Sixty times a year we need the deck that carries a robot's whole figure on its wheeled chassis, inside a skirt that leaves a radius of 233 mm free as it is lowered over. With the base's centre as datum and y rearward, it rests on six M6 pillars at (±112, -177), (±185, -60) and (±160, 130); carries two post feet at (±82, -18), each with four M8 bolts on a 54 mm square and a 22 mm cable passage; takes six M5 shell screws at 200 mm radius (0, 50, 130, 180, 230 and 310 degrees) and two M4 lid screws at (±104, 146); and holds two cable couplers below at (-24, 83) and (14, 83), with M3 ears 13 mm to each side. Hands must reach through a 190 x 92 mm opening at (0, 146), and a push on the screen brings 114 N m into the two feet together.

Everything mates on two parallel faces, so a flat laser-cut disc does the job. I take 5052 aluminium, 6 mm thick, with a radius of 222, which leaves 22 mm outside the shell screws.

The push on the screen decides the thickness. Across the feet's rear bolt line about 407 mm of plate is left, so 114 N m gives 114,000/(407 x 36/6) = 47 MPa on average. The peaks close to the feet are still to be tested.

The shell and lid screws come from above, where no spanner reaches a nut below. Their holes are therefore 6.4 and 5.4 mm, for self-clinching nuts. The couplers' small screws are tapped directly, since 6 mm gives M3 ample thread. The service opening has 24 mm corners. A second window of 190 x 84 lies toward the front.

CAD program (CadQuery, mm):

```python
"""Upper plate."""

import math
import cadquery as cq

SEAM_Y = -18  # the upright plane through legs, body and arms
CLEAR = {3: 3.4, 4: 4.5, 5: 5.5, 6: 6.6, 8: 9}  # clearance holes
CLINCH = {3: (4.2, 6.3, 1.5), 4: (5.4, 7.9, 2), 5: (6.4, 8.7, 2)}  # self-clinching nuts: hole, body, height
UPPER_R, UPPER_T, UPPER_WINDOW, UPPER_WINDOW_Y = 222, 6, (190, 84), -145
PILLAR_AT = [(112, -177), (185, -60), (160, 130)]
SHELL_SCREW_R = 200
SHELL_SCREW_ANGLES = (0, 50, 130, 180, 230, 310)
SERVICE_Y, SERVICE, SERVICE_R = 146, (190, 92), 24  # the way to fuses and plugs, behind the legs
LID_SCREW_X = 104
COUPLER_X = {"network": -24, "sonar": 14}
COUPLER_SIZE = (18, 34, 16)
COUPLER_EARS = 26
POST_X = 82
CABLE_HOLE = 22
FOOT_BOLTS = 54


def sin(a):
    return math.sin(math.radians(a))


def cos(a):
    return math.cos(math.radians(a))


def grid(dx, dy, x=0, y=0):
    return [(x + i * dx / 2, y + j * dy / 2) for j in (-1, 1) for i in (1, -1)]


PILLARS = [(s * x, y) for x, y in PILLAR_AT for s in (1, -1)]
POSTS = [(POST_X, SEAM_Y), (-POST_X, SEAM_Y)]
SHELL_SCREWS = [(SHELL_SCREW_R * cos(a), SHELL_SCREW_R * sin(a)) for a in SHELL_SCREW_ANGLES]
LID_SCREWS = [(s * LID_SCREW_X, SERVICE_Y) for s in (1, -1)]
COUPLER_Y = SERVICE_Y - (SERVICE[1] + COUPLER_SIZE[1]) / 2
COUPLER_HOLES = [(x + s * COUPLER_EARS / 2, COUPLER_Y) for x in COUPLER_X.values() for s in (1, -1)]

plate = cq.Workplane("XY").circle(UPPER_R).extrude(UPPER_T)

for points, d in (
    (POSTS, CABLE_HOLE),
    ([p for x, y in POSTS for p in grid(FOOT_BOLTS, FOOT_BOLTS, x, y)], CLEAR[8]),
    (PILLARS, CLEAR[6]),
    (SHELL_SCREWS, CLINCH[5][0]),
    (LID_SCREWS, CLINCH[4][0]),
    (COUPLER_HOLES, 3),
):
    plate = plate.cut(cq.Workplane("XY").pushPoints(points).circle(d / 2).extrude(UPPER_T))

for y, size in ((SERVICE_Y, SERVICE), (UPPER_WINDOW_Y, UPPER_WINDOW)):
    window = cq.Workplane("XY").center(0, y).rect(*size).extrude(UPPER_T).edges("|Z").fillet(SERVICE_R)
    plate = plate.cut(window)

result = plate
```
